Please design the housing of a quarter-turn hand valve for air at up to 120 kPa. Datum: where the plug's axis crosses the air way. The plug comes with a soft jacket, 6.4 mm over its ribs at the datum and widening upward by 1 degree a side. Its hub is 6.75 mm above, its retaining disc 5.75 mm below. Two stop teeth, 29 degrees wide and opposite each other, stand in line with the plug's 2 mm cross bore and reach down to 4.25 mm above the datum, out to 9.2 mm across. The handle is turned with 0.1 N m.

Four valves stand 16 mm apart on an ABS chamber. Its face is 5 mm from the plug's axis, with a 5.25 mm hole through a 2 mm wall. The fifth hangs between two tubes of 4 mm bore. All must be alike: 150,000 a year.

One body must serve on the chamber and in a tube, so it has the same barb on both sides, 28 mm from tip to tip. On the chamber, one barb goes through the wall. A 5.2 mm collar fills the hole, and a flat 7 mm wide meets the face for the cement.

The barrel is 9.5 mm across and runs from 5.5 below to 6.5 above, which leaves 0.25 mm to disc and hub. Its bore is 6 mm at the datum with the plug's 1 degree taper, so the ribs are squeezed by 0.2 mm. One core pin forms the whole seat, so no parting line crosses the seal.

Two notches in the rim, 120 degrees wide and 2.5 mm deep, leave the 29 degree teeth a quarter turn. At 0.1 N m each tooth presses with about 13 N, or 4 MPa.

The body is injection-moulded ABS, which cements to the chamber. Side cores form the air way, 2 mm at the tips and about 1.8 at the seat.

The part in CadQuery (millimetres):

```python
"""Valve body. A barrel between two barbs; its flat is cemented to the manifold, and two notches in its rim give the plug a quarter turn."""

import math
import cadquery as cq

DRAFT, LEAD_IN = 1, 0.3
SLOPE = math.tan(math.radians(DRAFT))
BARB_L = 7
BARB_D = 4.2
BARB_CREST = 5
BARB_TIP = 3.9
BARB_BORE = 2
BARB_CONE = 3.5
PORT_L = 11.6
VALVE_AT = 5
BARREL_D, BARREL_LOW, BARREL_HIGH, PLUG_D, COLLAR_D, COLLAR_L, FLAT_W = 9.5, 5.5, 6.5, 6, 5.2, 7, 7
STOP_W = 30
STOP_H = 2.5
VALVE_TURN = 90


def lathed(points):
    """A round piece along x, from (x, diameter)."""
    return cq.Workplane("XY").polyline([(x, d / 2) for x, d in points]).close().revolve(360, (0, 0), (1, 0))


def barb(root, way=1):
    """The outside of a barb for tube of 4 mm bore, from its root to its tip."""
    return [(root + way * x, d) for x, d in ((0, BARB_D), (BARB_L - BARB_CONE, BARB_D), (BARB_L - BARB_CONE, BARB_CREST), (BARB_L, BARB_TIP))]


def air_way(tip, way, depth, lead=0):
    """The drafted bore that runs in from the tip of a barb; with lead, the core that forms it."""
    ends = [(tip + way * x, BARB_BORE + 1.2 * x * SLOPE) for x in (-depth, lead)]
    return lathed([(ends[0][0], 0), *ends, (ends[1][0], 0)])


def upright(points, angle=360):
    """A round piece along z, or part of one, from (diameter, z)."""
    return cq.Workplane("XZ").polyline([(d / 2, z) for d, z in points]).close().revolve(angle, (0, 0), (0, 1))


def sector(first, last, section):
    """Part of a ring round the plug, between two angles."""
    return upright(section, last - first).rotate((0, 0, 0), (0, 0, 1), first)


def taper(z, more=0):
    """The diameter and height of a place on the barrel's drafted bore, or on a cone that much wider."""
    return PLUG_D + more + 2 * z * SLOPE, z


def waist(plane, inset=0):
    """The outline of the barrel and its flat, drawn in by an inset."""
    r, y, x = BARREL_D / 2 - inset, FLAT_W / 2 - inset, VALVE_AT - 0.05 - inset
    corner = math.sqrt(r**2 - y**2)
    return (
        plane.moveTo(-x, -y)
        .lineTo(-corner, -y)
        .threePointArc((r, 0), (-corner, y))
        .lineTo(-x, y)
        .close()
    )


SEAT = [(0, -BARREL_LOW), taper(-BARREL_LOW), taper(BARREL_HIGH - LEAD_IN), taper(BARREL_HIGH, 2 * LEAD_IN), (0, BARREL_HIGH)]
NOTCH = [(PLUG_D - 1, BARREL_HIGH - STOP_H), (2 * COLLAR_L, BARREL_HIGH - STOP_H), (2 * COLLAR_L, BARREL_HIGH), (PLUG_D - 1, BARREL_HIGH)]

upper = waist(cq.Workplane("XY")).extrude(BARREL_HIGH, taper=DRAFT)
lower = waist(waist(cq.Workplane("XY")).workplane(offset=-BARREL_LOW), BARREL_LOW * SLOPE).loft()
part = upper.union(lower)
for way in (-1, 1):
    part = part.union(lathed([(0, 0), (0, COLLAR_D), (way * COLLAR_L, COLLAR_D), *barb(way * COLLAR_L, way), (way * (COLLAR_L + BARB_L), 0)]))
for way in (-1, 1):
    part = part.cut(air_way(way * (COLLAR_L + BARB_L), way, PORT_L))
part = part.cut(upright(SEAT))
for turn in (0, 180):
    part = part.cut(sector(turn - STOP_W / 2, turn + VALVE_TURN + STOP_W / 2, NOTCH))

result = part
```
